Snap-on cover for the encoder at the back of a small motor, 5,000 a year, used indoors. The rim is z = 0; x and y start at the motor's axis.

- Base outline: half round, 16.5 radius about the axis, running straight to a square end at x = -28.5, corners R1.2.
- Locating lip on the base: 1.2 high, set in 1.65 from that outline.
- Two latches rise from the base at x = -15.5, outward from y = ±12. Each is 1.9 thick and about 3 wide at the top. Barbs face the axis, reach to y = ±11.2 with undersides at z = 15.2, and the tips end at z = 16.8.
- Inside: a 25 mm disc on the axis, a shaft end at z = 9.5, plugs and wires to about z = 10.
- A cable with its sleeve, 5.8 across, leaves the square end at z = 5.5, slanting 35° toward the rim. Just inside the end wall a cable tie, 7.8 across, is drawn tight round the sleeve and reaches z = 12.5. The wall must hold it back, as it takes the pull off the plug.
- It must come off for service, and the latches must not stand out.

With the latches given, the question is how to catch them without slides in the mould. Each barb hooks over the floor of a pocket sunk from the cover's back to z = 15. The opening beside that floor is formed from inside. Both halves of the mould pull straight, and a tool can reach the barbs from behind to free them.

The cover is 17 high, so the tips lie 0.2 below its back. Ledges 1.6 thick carry the catches, with 0.8 funnels that guide the latches in.

PC is tough enough for repeated snapping. Walls are 1.5 thick, which leaves 0.15 to the base's lip, and a 0.6 chamfer inside the rim finds that lip. Sides have 1° of draft.

The cable slot is open at the rim, so the cover drops over a cable already plugged in. It is 6 wide and 10 high with a round end, and its sides lean 3° where the mould shuts. Even at the rim it is only 6.7 wide, so the cable tie can't pull through.

The part in build123d (millimetres):

```python
"""Encoder cover. z = 0 is its rim."""

import math
from build123d import *

CORE_DRAFT = 3
SHUT_OFF = 3  # the lean of edges along which a mould's halves shut on each other
ENCODER_R, ENCODER_NOSE, ENCODER_CORNER = 16.5, 28.5, 1.2
COVER_H = 17
WALL, SHELL_DRAFT = 1.5, 1
CABLE_SLOT_W, CABLE_SLOT_L = 6, 10
LATCH_X = -15.5
LATCH_Y = 12
LATCH_T = 1.9
CATCH_W = 4.4
CATCH_H = 15
LATCH_PLAY = 0.2
LEDGE_T = 1.6
FUNNEL = 0.8
RIM_EDGE = 0.6


def tan(degrees):
    return math.tan(math.radians(degrees))


def polar(radius, degrees):
    return radius * math.cos(math.radians(degrees)), radius * math.sin(math.radians(degrees))


def drafted(sketch, z_from, z_to, angle, steep=()):
    """A sketch at z_from, narrowing by the draft angle on its way to z_to; sides that look a way listed in steep lean by the shut-off angle."""
    is_steep = lambda face: any(face.normal_at().dot(Vector(way)) > 0.7 for way in steep)
    with BuildPart() as solid:
        extrude(Pos(0, 0, z_from) * sketch, amount=abs(z_to - z_from), dir=(0, 0, math.copysign(1, z_to - z_from)))
        neutral = Plane((0, 0, z_from), z_dir=(0, 0, z_to - z_from))
        draft([face for face in solid.faces() if abs(face.normal_at().Z) < 0.5 and not is_steep(face)], neutral, angle)
        if steep:
            draft(solid.faces().filter_by(is_steep), neutral, SHUT_OFF)
    return solid.part


def oblong(x0, x1, y0, y1):
    with BuildSketch() as sketch:
        with Locations(((x0 + x1) / 2, (y0 + y1) / 2)):
            Rectangle(abs(x1 - x0), abs(y1 - y0))
    return sketch.sketch


def encoder_outline(inset=0):
    with BuildSketch() as outline:
        Circle(ENCODER_R - inset)
        Rectangle(ENCODER_NOSE - inset, 2 * (ENCODER_R - inset), align=(Align.MAX, Align.CENTER))
        fillet(outline.vertices().group_by(Axis.X)[0], max(ENCODER_CORNER - inset, 0.8))
    return outline.sketch


def cover_envelope():
    with BuildPart() as envelope:
        add(drafted(encoder_outline(), 0, COVER_H, SHELL_DRAFT))
        fillet(envelope.faces().sort_by(Axis.Z)[-1].edges(), 0.8)
    return envelope.part


def catch_pocket(side):
    # the latch's barb lies in it, below the cover's back
    reach = CATCH_W / 2 + LATCH_PLAY + 0.15
    plan = oblong(LATCH_X - reach, LATCH_X + reach, side * (LATCH_Y - 1.4), side * (LATCH_Y + LATCH_T + 0.75))
    return drafted(plan, COVER_H, CATCH_H, SHELL_DRAFT)


def cable_slot():
    # its sides lean by the shut-off angle
    half = CABLE_SLOT_W / 2
    wide, rise = polar(half, SHUT_OFF)
    high = CABLE_SLOT_L - half + rise
    foot = wide + high * tan(SHUT_OFF)
    with BuildPart() as slot:
        with BuildSketch(Plane.YZ.offset(-ENCODER_NOSE)):
            with BuildLine():
                Polyline((-wide, high), (-foot, 0), (foot, 0), (wide, high))
                ThreePointArc((wide, high), (0, CABLE_SLOT_L), (-wide, high))
            make_face()
        extrude(amount=2 * WALL, both=True)
    return slot.part


ceiling, under = COVER_H - WALL, CATCH_H - LEDGE_T
with BuildPart() as room:
    add(drafted(encoder_outline(WALL), 0, ceiling, SHELL_DRAFT))
    fillet(room.faces().sort_by(Axis.Z)[-1].edges(), 0.5)
    add(drafted(encoder_outline(WALL - RIM_EDGE), 0, RIM_EDGE + 0.1, 45))
    for side in (1, -1):  # a ledge for each latch
        reach = CATCH_W / 2 + FUNNEL + 1
        add(drafted(oblong(LATCH_X - reach, LATCH_X + reach, side * (LATCH_Y - 2.7), side * ENCODER_R), ceiling, under, CORE_DRAFT), mode=Mode.SUBTRACT)
    for side in (1, -1):
        reach = CATCH_W / 2 + LATCH_PLAY + 0.05
        add(drafted(oblong(LATCH_X - reach, LATCH_X + reach, side * (LATCH_Y - 0.3), side * (ENCODER_R - WALL - under * tan(SHELL_DRAFT))), under, CATCH_H, SHELL_DRAFT))
        add(drafted(oblong(LATCH_X - reach - FUNNEL, LATCH_X + reach + FUNNEL, side * (LATCH_Y - 0.3 - FUNNEL), side * (ENCODER_R - WALL - 0.4)), under, under + FUNNEL + 0.1, 45))
with BuildPart() as cover:
    add(cover_envelope())
    add(room.part, mode=Mode.SUBTRACT)
    for side in (1, -1):
        add(catch_pocket(side), mode=Mode.SUBTRACT)
    add(cable_slot(), mode=Mode.SUBTRACT)

result = cover.part
```
